Behind the 0.8 mm front of a wall lamp's housing, this piece stiffens the place where the lamp's arm is clamped. Heights count from the housing's lower rim. The arm's M10x1 end, with upright flats 8.5 mm apart, passes through at 86 mm, an M4 stud at 57.5 mm, and an earth stud needs a flat seat at 104 mm, all on the centre line. The housing's two end plates must find their places against this piece, with their inner faces at 7.3 and 114.2 mm. The flat of the front is 28 mm wide. At about 36 mm, three 1.5 mm leads need an anchor for a cable tie 2.5 mm wide and 1 mm thick. The arm brings up to 2.3 N m and 20 N. The lamp is for dry rooms, and 10,000 pieces are needed a year.

I make it a flat strip of 1.5 mm DC01, pierced, lanced and blanked, then spot welded to the front. Per millimetre of width it has (1.5/0.8)² = 3.5 times the bending strength of the sheet it backs. A width of 25 mm stays on the 28 mm flat, clear of the corner bends. Its length of 106.9 mm is the distance between the end plates, so its ends serve as their stops during welding.

The arm's hole is 10.3 mm with flats 8.8 mm apart, which keep the arm from turning; the stud's is 5 mm.

For the leads I lance a saddle from the plate itself, 4 mm wide and about 17 mm long. It stands 3 mm toward the wall and leaves a 3 mm gap to the housing's front. Beside the saddle the plate itself fills half of that, so the openings for the 1 mm tie are 1.5 mm high, enough to thread it. No extra piece is needed.

The part in FreeCAD (millimetres):

```python
"""Arm plate.

The origin is at mid-length, 60.75 mm above the housing's lower rim, on the face toward the wall.
Y points up and Z toward the housing's front.
"""

import math
import FreeCAD as App
import Part
from FreeCAD import Vector

HOUSING_H = 115
PLATE_T = 0.8
ARM_Z = 86
KNOB_Z = HOUSING_H / 2
SWITCH_PLATE_Z = 6.5  # underside of the lower end plate, which holds the lamp's switch and is set back so that the rim hides its nut
M10_HOLE = 10.3  # for the M10x1 lamp thread
FLATS_HOLE = 8.8
STUD_HOLE = 5
ROOM_LO, ROOM_HI = SWITCH_PLATE_Z + PLATE_T, HOUSING_H - PLATE_T
ARM_PLATE_W, ARM_PLATE_T = 25, 1.5  # carries the arm's moment to the stud; both end plates seat on its ends for welding
ARM_PLATE_L, ARM_PLATE_Z = ROOM_HI - ROOM_LO, (ROOM_LO + ROOM_HI) / 2
SADDLE_Z, SADDLE_L, SADDLE_W, SADDLE_H = 36, 17, 4, 3  # lanced from the arm plate, for the tie that anchors the leads


def keyed_hole():
    """For a ferrule's thread with its two flats."""
    flats = Part.makeBox(FLATS_HOLE, M10_HOLE + 1, ARM_PLATE_T, Vector(-FLATS_HOLE / 2, -(M10_HOLE + 1) / 2, 0))
    return Part.makeCylinder(M10_HOLE / 2, ARM_PLATE_T).common(flats)


def front_holes():
    """For the arm and the stud."""
    stud = Part.makeCylinder(STUD_HOLE / 2, ARM_PLATE_T, Vector(0, KNOB_Z, 0))
    return keyed_hole().translated(Vector(0, ARM_Z, 0)).fuse(stud)


def saddle_block(length, face):
    """A trapezoid with 45 degree ends, down from the given height."""
    y = SADDLE_Z - ARM_PLATE_Z
    x = -SADDLE_W / 2
    points = [
        Vector(x, y - length / 2, face),
        Vector(x, y + length / 2, face),
        Vector(x, y + length / 2 - SADDLE_H, face - SADDLE_H),
        Vector(x, y - length / 2 + SADDLE_H, face - SADDLE_H),
    ]
    return Part.Face(Part.makePolygon(points + points[:1])).extrude(Vector(SADDLE_W, 0, 0))


heel = ARM_PLATE_T * math.tan(math.radians(45 / 2))
plate = Part.makeBox(ARM_PLATE_W, ARM_PLATE_L, ARM_PLATE_T, Vector(-ARM_PLATE_W / 2, -ARM_PLATE_L / 2, 0))
corners = [e for e in plate.Edges if abs(e.tangentAt(e.FirstParameter).z) > 0.99]
plate = plate.makeFillet(2 * ARM_PLATE_T, corners)
plate = plate.cut(front_holes().translated(Vector(0, -ARM_PLATE_Z, 0)))
# the saddle and the hollow behind it
plate = plate.fuse(saddle_block(SADDLE_L + heel, 0))
plate = plate.cut(saddle_block(SADDLE_L - heel, ARM_PLATE_T))

result = plate.removeSplitter()
Part.show(result)
```
